The nose of a panel lifter's boom is formed by two upright side plates, with a tilting head pinned between them. When the head is swung aside with a 400 kg panel, 0.46 m off the boom's line, it twists the nose with 1.8 kN m. This part ties the two plates together low down.

- The plates are 12 mm steel, inner faces 100 mm apart.
- Measured back from the tilt pin, the boom's tube ends at 435 mm.
- From 290 to 98 mm behind the pin, the plates' lower edge runs straight, 159 mm below it. Nearer the pin it curves upward; further back the plates reach deeper.
- The space above belongs to the tilt actuator and the head.
- Welded steel structure, outdoors.
- 60 a year.

The twist tries to push one side plate up and the other down: 1.8 kN m over 112 mm between their middles is 16 kN each way. A tie joined to both plates along their length resists that, and the actuator keeps the top open. So the tie is a floor at the bottom.

It is a flat plate of S355, 325 x 100 x 8 mm. The width fills the gap between the plates and holds their distance while welding. The length runs from the end of the boom's tube to 110 mm behind the pin, just before the lower edge starts to curve.

Along the straight part it sits 6 mm above the plates' lower edge, which gives the weld a corner to lie in from below. The piece is a laser-cut rectangle, without holes or bends.

CAD program (FreeCAD, mm):

```python
"""Jib web, the floor between the side plates. X runs forward from the tilt pin; Z = 0 is the floor's underside, 153 mm below the pin."""

import FreeCAD as App
import Part
from FreeCAD import Vector

WEB_T = 8
INNER_W = 100
INNER_NOSE_U = -435

result = Part.makeBox(-110 - INNER_NOSE_U, INNER_W, WEB_T, Vector(INNER_NOSE_U, -INNER_W / 2, 0))
Part.show(result)
```
